This is the long, slim part of a spray robot's forearm. It joins the roll drive at the elbow to the wrist, and the wrist's cables and air hose run inside.

The bolted faces at its two ends are 512 mm apart. End flanges take 20 mm of that at each end, and will be made to suit your section. Their screw heads limit you to Ø100 outside; the passage inside must be at least Ø74.

At the elbow end, allow for 250 N m of bending with acceleration, and 137 N m of twist from the drive. The 6 kg gun acts 483 mm beyond your part's own wrist end; its weight may bend the part by 0.2 mm at most, measured at the gun. The forearm swings fast, so keep it light. It is painted and wiped with thinner. 200 a year.

The length follows first: 512 - 2 × 20 = 472 mm. A round tube suits both bending and twist, and leaves no ledge for paint.

Stiffness decides the section. With Ø92 × 5 in aluminium the second moment is 1.30 × 10⁶ mm⁴. The gun's 59 N then gives 59 × (955³ - 483³) / (3 × 69,000 × 1.30 × 10⁶) = 0.17 mm. A 4 mm wall would sit right at the 0.2 mm limit.

Strength is no issue: 250 N m over 28,200 mm³ is 9 MPa. That also leaves room for the softening near a weld, so the flanges can be butt-welded on. 6061-T6 welds well and comes as drawn tube.

The bore is Ø82, so the flanges can have a step inside it and still pass Ø74. The piece is simply sawn square to length, and weighs about 1.7 kg.

The part in CadQuery (millimetres):

```python
"""Forearm tube."""

import cadquery as cq

FORE_L = 915
ROLL_FLANGE_X = -158
TUBE_D = 92
TUBE_WALL = 5
WELD_NECK_L = 12
TUBE_FLANGE_T = 8
FORK_END = 245
TUBE_L = FORE_L - FORK_END + ROLL_FLANGE_X - 2 * (TUBE_FLANGE_T + WELD_NECK_L)
d = TUBE_D
wall = TUBE_WALL
length = TUBE_L

result = cq.Workplane("XY").circle(d / 2).circle(d / 2 - wall).extrude(length)
```
